This housing hangs a robot's shoulder drive under a flat base, whose underside is 80 mm above the shoulder's axis. Measured from the seat at the arm's end, the base has holes for M8 screws at 27 and 89 mm, 36 mm either side of the axis, and for 6 mm dowels at 58 mm, 55 mm either side. A reducer enters from the arm's side with a 95 mm pilot and eight M5 screws on 109 mm; behind it an 80 mm square motor starts 74 mm from the seat and runs on out, to be removed in place, after a key from below has loosened a clamp screw 61 mm from the seat and 14.5 mm to the right, seen from the arm. Peak torque is 169 N·m, in a dripping hall, and 90 are made a year.

The motor must come out backwards with the housing in place, so I make an open box: a thick end wall for the reducer, and a pocket of 126 × 122 mm that leaves about 20 mm round the motor for keys.

Milled from solid, it would start as a 7.4 kg block and lose most of it. At 90 a year a sand casting in A356 is cheaper, with 1° of draft outside and 1.5° in the pocket. The side walls are 13 to 14 mm.

The end wall is 15 mm, enough for the M5 threads, and is bored 95 mm for the pilot. Its outer face, the reducer's seat, is milled flat and square to the roof; the casting needs 3 mm of stock there, which the model leaves out. The roof is cut flat at 80 mm and tapped M8 right through. The screw rows are 72 mm apart, so 169 N·m pulls each of two screws with about 1.2 kN. Two dowel holes, 10 mm deep, set the axis.

A 13 mm hole in the underside lets the key reach the clamp. Seat, bore, roof, dowel holes and threads stay bare; paint covers the rest.

The model, in build123d:

```python
"""Drive housing. The origin is on the shoulder's axis, in the plane of the seat; z runs along the motor, away from the arm, and y is up."""

from build123d import *

BASE_Z = 80  # the housings' pads, above the shoulders
HOUSING_SCREW = 8
HOUSING_AT = 61  # from the arm's middle plane
HOUSING_W, HOUSING_BOTTOM, HOUSING_L, HOUSING_R, HOUSING_EDGE = 152, 69, 113, 38, 6
RIM_W, RIM_H, RIM_L, RIM_R, RIM_Y, RIM_EDGE = 146, 140, 8, 36, 3, 1.5
POCKET_W, POCKET_H, POCKET_R = 126, 122, 27
HOUSING_WALL, POCKET_FILLET, TOP_STOCK = 15, 4, 4
DRAFT, POCKET_DRAFT, RIM_DRAFT = 1, 1.5, 3
HOUSING_SCREWS = [(x, z) for x in (-36, 36) for z in (27, 89)]
HOUSING_DOWELS = [(-55, 58), (55, 58)]
DOWEL_D = 6
DOWEL_IN = 10
ACCESS_D, WALL_HOLES = 13, 22  # in the underside, for the key of the reducer's clamp; depth that takes a hole through a wall
OUTPUT_AT = 30
FLANGE_PCD = 109
FLANGE_SCREWS = 8
FLANGE_SCREW = 5
REDUCER_D = 95
CLAMP_X = 14.5
CLAMP_Z = 92
LEAD_IN = 0.5
SLIP = 0.02
PRESS = 0.02
LOW = (Align.CENTER, Align.CENTER, Align.MIN)
HIGH = (Align.CENTER, Align.CENTER, Align.MAX)


def turned(*points):
    """The half section through (radius, z) points, ready to revolve about Z."""
    with BuildSketch(Plane.XZ) as half:
        with BuildLine():
            Polyline(*points, close=True)
        make_face()
    return half.sketch


def bore(d, depth, lead=LEAD_IN):
    """A flat-bottomed hole that runs down from z = 0, with a lead-in at its mouth."""
    with BuildPart() as tool:
        revolve(turned((0, 0), (d / 2 + lead, 0), (d / 2, -lead), (d / 2, -depth), (0, -depth)), Axis.Z)
    return tool.part


def housing_block():
    """The outside of a housing before its top is cut, without the casting's stock on the seat. It parts at the foot of its rim."""
    with BuildPart() as block:
        with BuildSketch(Plane.XY.offset(HOUSING_L)) as outline:
            with Locations((0, -HOUSING_BOTTOM)):
                Rectangle(HOUSING_W, HOUSING_BOTTOM + BASE_Z + TOP_STOCK, align=(Align.CENTER, Align.MIN))
            fillet(outline.vertices().group_by(Axis.Y)[0], HOUSING_R)
        extrude(amount=HOUSING_L, dir=(0, 0, -1), taper=DRAFT)
        fillet([e for e in block.faces().sort_by(Axis.Z)[0].edges() if e.center().Y < BASE_Z - 1], HOUSING_EDGE)
        with BuildSketch(Plane.XY.offset(HOUSING_L)), Locations((0, RIM_Y)):
            RectangleRounded(RIM_W, RIM_H, RIM_R)
        extrude(amount=RIM_L, taper=RIM_DRAFT)
        fillet(block.edges().group_by(Axis.Z)[-1], RIM_EDGE)
    return block.part


def housing_pocket():
    with BuildPart() as pocket:
        with BuildSketch(Plane.XY.offset(HOUSING_L + RIM_L)), Locations((0, RIM_Y)):
            RectangleRounded(POCKET_W, POCKET_H, POCKET_R)
        extrude(amount=HOUSING_L + RIM_L - HOUSING_WALL, dir=(0, 0, -1), taper=POCKET_DRAFT)
        fillet(pocket.edges().group_by(Axis.Z)[0], POCKET_FILLET)
    return pocket.part


ACCESS_AT = Pos(-CLAMP_X, -HOUSING_BOTTOM, OUTPUT_AT + CLAMP_Z - HOUSING_AT) * Rot(90, 0, 0)

top = Plane((0, BASE_Z, 0), (1, 0, 0), (0, 1, 0))
with BuildPart() as housing:
    add(housing_block())
    add(housing_pocket(), mode=Mode.SUBTRACT)
    split(bisect_by=top, keep=Keep.BOTTOM)
    with Locations(Rot(180, 0, 0)):
        add(bore(REDUCER_D + SLIP, HOUSING_WALL + 1), mode=Mode.SUBTRACT)
    with PolarLocations(FLANGE_PCD / 2, FLANGE_SCREWS):
        Cylinder(FLANGE_SCREW / 2, HOUSING_WALL + POCKET_FILLET, align=LOW, mode=Mode.SUBTRACT)
    for points, tool in ((HOUSING_SCREWS, bore(HOUSING_SCREW, WALL_HOLES, 0.1)), (HOUSING_DOWELS, bore(DOWEL_D - PRESS, DOWEL_IN))):
        with Locations(*[top.location * Pos(x, -z) for x, z in points]):
            add(tool, mode=Mode.SUBTRACT)
    with Locations(ACCESS_AT):
        Cylinder(ACCESS_D / 2, WALL_HOLES, align=HIGH, mode=Mode.SUBTRACT)

result = housing.part
```
